Inside a moving dinosaur figure, a cable junction box has to stand upright above a 40 mm square steel tube of the welded frame. Measured from the tube's top face, the box's two fixing lugs are 65 mm up and 190 mm apart along the tube; they are 4 mm thick with 5.5 mm holes. The box is 170 mm long, 80 mm high and 50 mm deep, weighs 420 g, and takes its leads through glands on top, where a fitter may tug with 100 N about 120 mm above the tube. The frame rocks 4 degrees each way six times a minute, the air is damp, and 60 are needed a year.

The box needs two fixing points and a stiff foot, so one flat plate will do. I cut it by laser from 6 mm S355, which welds straight to the frame and is painted with it.

The foot is 80 mm wide and keeps square corners for the weld. A 100 N tug at 120 mm makes 12 N m; on 80 x 6 mm that is 25 MPa. Above the foot the plate widens to 214 mm, which leaves 12 mm from each screw's centre to the end. The sloping flanks leave out metal that would carry nothing.

The two holes are tapped M5, so nobody has to hold a nut behind the plate. A 10 mm screw passes the 4 mm lug and fills all 6 mm of thread without standing out at the back. The free corners are rounded to 8 mm.

The part in CadQuery (millimetres):

```python
"""Junction plate, drawn flat with y up. The origin is midway between the two screw holes; the tube's top face is at y = -65.
TRUSS_Z and JUNCTION are places in the whole figure: only the difference of their heights counts here."""

import math
import cadquery as cq

THIN = 6
TRUSS_TUBE = (40, 40, 2)
TRUSS = TRUSS_TUBE[0]
TRUSS_Z = 1830
JUNCTION_SCREW = 5
TRUSS_TOP = TRUSS_Z + TRUSS / 2
JUNCTION = (345, 1915)
JUNCTION_LUGS = 190


def plate(outline, thickness, radius, holes=(), square=()):
    """A flat piece with rounded corners, but for those in square, where it is welded on. A hole is (x, y, diameter)."""
    part = (
        cq.Workplane("XY")
        .polyline(outline)
        .close()
        .extrude(thickness)
        .edges("|Z")
        .filter(lambda e: all(math.dist((e.Center().x, e.Center().y), outline[k]) > 0.1 for k in square))
        .fillet(radius)
    )
    for x, y, d in holes:
        part = part.cut(cq.Workplane("XY").moveTo(x, y).circle(d / 2).extrude(thickness))
    return part


half, foot = JUNCTION_LUGS / 2 + 12, TRUSS_TOP - JUNCTION[1]

result = plate([(-40, foot), (40, foot), (half, -15), (half, 15), (-half, 15), (-half, -15)], THIN, 8,
             [(side * JUNCTION_LUGS / 2, 0, JUNCTION_SCREW) for side in (-1, 1)], (0, 1))
```
